The inner end of an 8 mm sonar cable leaves a winch drum through a slot in its flange and has to be gripped on the flange's outer face, so that no pull reaches the electrical connection beyond. Seven turns always stay on the drum and, with a friction of 0.1, cut the cable's 4.7 kN to about 60 N here. The flange is stainless plate 6 mm thick, and a fixed frame stands 18 mm from its outer face while the drum turns, so everything, fasteners included, must stay within 16 mm. The cable has a soft jacket over aramid and copper, the air is salty, and 6 clamps are needed a year.

Only about 60 N arrive here, so the clamp needs a gentle grip over a good length rather than a hard bite. I mill a block of 316, 60 x 32 x 10 mm, with one groove along its length.

The groove is 8 mm wide with a round bottom, but only 7 mm deep. When the block is down on the flange, the cable is squeezed by 1 mm, an eighth of its diameter. The block then rests on metal, so nobody can crush the copper by tightening further.

Four M5 screws, two on each side of the groove, go into threads in the flange. They stand 20 mm apart across the cable, which leaves about 3 mm of metal between hole and groove, and 40 mm apart along it, which spreads the squeeze. Above the groove 3 mm of metal remain. With heads 5 mm high the clamp stands 15 mm off the flange and clears the frame by 3 mm.

CAD program (CadQuery, mm):

```python
"""Cable clamp. Its groove, on z = 0, lies on the flange."""

import cadquery as cq

CLEAR = {3: 3.4, 4: 4.5, 5: 5.5, 6: 6.6, 8: 9, 10: 11, 12: 13.5, 16: 17.5, 20: 22}

CABLE_CLAMP, CABLE_GROOVE = (32, 60, 10), 7  # the groove squeezes the cable by an eighth
CABLE_CLAMP_SCREWS = [(x, y) for x in (-10, 10) for y in (-20, 20)]
SONAR_CABLE = 8

wide, long, thick = CABLE_CLAMP
groove = (
    cq.Workplane("XZ")
    .center(0, CABLE_GROOVE - SONAR_CABLE)
    .slot2D(2 * SONAR_CABLE, SONAR_CABLE, 90)
    .extrude(long, both=True)
)
clamp = (
    cq.Workplane("XY")
    .box(wide, long, thick, centered=(True, True, False))
    .cut(groove)
    .faces(">Z")
    .workplane(origin=(0, 0, 0))
    .pushPoints(CABLE_CLAMP_SCREWS)
    .hole(CLEAR[5])
)

result = clamp
```
